Floor of a removable magazine for twelve disc trays, 100,000 a year. Datum: the discs' axis, and z = 0 where the lowest tray lies; x points to the open side. Sizes in mm.

- Trays are 122 x 126, stacked to z = 42, and slide out and back along x.
- Front wall at y -72 to -70.3, rear wall at y 63.3 to 65; both stand on z = 0. Each has 10 mm keys at x = -48 and 30 that reach down to z = -0.9.
- The top's closed left side, outer face at x = -62.9, comes down to z = 21.
- A lock bar's 2.4 mm pivot stands at x = 41, y = -66.4 and reaches z = -1.5.
- The changer carries the magazine on ledges at z = -1.7, between guides 124.7 apart. It is pushed in by hand, rear first, with up to 17 N.
- An infrared reflex sensor below must see it.
- A hook, x 51.5 to 55.5, reaches in from the rear to y = 59.2, 0.2 above the floor.
- A nose passes down through the floor's level beyond x = 58.9, at y -67.3 to -65.3.
- -30 to 80 °C.

The floor is moulded in white PC-ABS: white, so that it returns the sensor's beam. It is 1.7 mm thick, as the ledges ask, and carries its half of the closed left side, 21 mm high and drafted for the mould.

The walls' keys drop into four pockets, which locate them. Beside the keys, ridges 0.3 mm high start an ultrasonic weld along both walls, so no screws are needed. A 2.6 mm hole takes the lock bar's pivot.

The open edge slopes down 0.5 mm over 3 mm, so that a returning tray rides up instead of butting. Underneath, the front and rear edges are chamfered 0.8 x 1.4 mm, and the left corners are eased, to find the changer's guides.

Two corners of the open side are cut away. The rear cut, from x = 50 and y = 57.5, gives the hook room when it stands low. The front cut, from x = 57.5, lets the nose pass.

The part in FreeCAD (millimetres):

```python
"""Magazine base."""

import math

import FreeCAD as App
import Part
from FreeCAD import Vector

DRAFT = 1
DIRECTOR = 0.3
TRAYS = 12
PITCH = 3.5
TRAY_X = 61
TRAY_Y = 63
SHELL_T, WALL_T, SHELL_LEFT, SHELL_RIGHT, SHELL_FRONT, SHELL_BACK, SHELL_KEYS = 1.7, 1.7, -62.9, 57.5, -72, 65, (-48, 30)
HOOK_X = 53.5
HOOK_W = 4
BAR_AT = (41, -66.4)
BAR_PIN = 2.4
SEAMS_X = (-60, -54), (5, 24), (36, 48)  # welds of the walls to the base, clear of their keys
STACK = TRAYS * PITCH
DEPTH = SHELL_BACK - SHELL_FRONT


def pad(u, v, height):
    """A rectangle extruded from z = 0; a negative height goes below it."""
    return Part.makeBox(u[1] - u[0], v[1] - v[0], abs(height), Vector(u[0], v[0], min(height, 0)))


def drafted_pad(u, v, height, taper):
    """A rectangle extruded up from z = 0, whose four sides lean inwards."""
    inset = height * math.tan(math.radians(taper))
    wedge = Part.makeWedge(
        u[0], 0, -v[1], -v[1] + inset, u[0] + inset,
        u[1], height, -v[0], -v[0] - inset, u[1] - inset,
    )
    return wedge.rotated(Vector(0, 0, 0), Vector(1, 0, 0), 90)


def outline(corners):
    points = [Vector(*corner) for corner in corners]
    return Part.makePolygon(points + points[:1])


def prism(corners, direction):
    return Part.Face(outline(corners)).extrude(Vector(*direction))


def director(a, b, y):
    """A ridge of 90 degrees from a to b, which starts an ultrasonic weld and melts into the other piece."""
    return prism([(a, y - DIRECTOR, 0), (a, y + DIRECTOR, 0), (a, y, DIRECTOR)], (b - a, 0, 0))


def corner_cut(y, inward):
    """The chamfer of an upright corner, which widens upwards with the draft."""
    width, length = 0.6, 2
    grow = STACK * math.tan(math.radians(DRAFT * 0.6))
    inradius = (width + length - math.hypot(width, length)) / 2
    scale = 1 + grow / inradius
    x1, y1 = SHELL_LEFT - grow, y - inward * grow
    z0, z1 = -SHELL_T, STACK - SHELL_T
    bottom = outline([(SHELL_LEFT, y, z0), (SHELL_LEFT + width, y, z0), (SHELL_LEFT, y + inward * length, z0)])
    top = outline([(x1, y1, z1), (x1 + width * scale, y1, z1), (x1, y1 + inward * length * scale, z1)])
    return Part.makeLoft([bottom, top], True, True)


# the plate with its half of the closed side
base = pad((SHELL_LEFT, TRAY_X), (SHELL_FRONT, SHELL_BACK), -SHELL_T)
base = base.fuse(drafted_pad((SHELL_LEFT, -TRAY_X - 0.05), (SHELL_FRONT, SHELL_BACK), STACK / 2, DRAFT * 0.6))
y = SHELL_BACK - WALL_T
base = base.cut(prism([(TRAY_X, y, 0), (TRAY_X, y, -0.5), (TRAY_X - 3, y, 0)], (0, 2 * WALL_T - DEPTH, 0)))  # the trays' lead-in
base = base.cut(
    prism(
        [(SHELL_LEFT, SHELL_BACK, -SHELL_T), (SHELL_LEFT + 1, SHELL_BACK, -SHELL_T), (SHELL_LEFT, SHELL_BACK, 1 - SHELL_T)],
        (0, -DEPTH, 0),
    )
)

for y, inward in ((SHELL_FRONT, 1), (SHELL_BACK, -1)):  # chamfers for the way in and out of the changer
    base = base.cut(
        prism(
            [(SHELL_LEFT, y, -SHELL_T), (SHELL_LEFT, y, 0.8 - SHELL_T), (SHELL_LEFT, y + inward * 1.4, -SHELL_T)],
            (TRAY_X - SHELL_LEFT, 0, 0),
        )
    )
    base = base.cut(corner_cut(y, inward))
    for x in SHELL_KEYS:
        base = base.cut(pad((x - 5.1, x + 5.1), (y - WALL_T, y + WALL_T), -SHELL_T))
    for a, b in SEAMS_X:
        base = base.fuse(director(a, b, y + inward * WALL_T / 2))

base = base.cut(Part.makeCylinder((BAR_PIN + 0.2) / 2, SHELL_T, Vector(*BAR_AT, -SHELL_T)))

x = HOOK_X - HOOK_W + 0.5  # ways for the hook, with a lead-in for the guide, and for the lifter's nose
base = base.cut(
    prism(
        [(x, SHELL_BACK), (x, TRAY_Y - 5.5), (TRAY_X - 2.5, TRAY_Y - 5.5), (TRAY_X, TRAY_Y - 10.5), (TRAY_X, SHELL_BACK)],
        (0, 0, -SHELL_T),
    )
)
base = base.cut(
    prism(
        [(SHELL_RIGHT, SHELL_FRONT), (TRAY_X, SHELL_FRONT), (TRAY_X, 3 - TRAY_Y), (SHELL_RIGHT, -TRAY_Y)],
        (0, 0, -SHELL_T),
    )
)

result = base
Part.show(result)
```
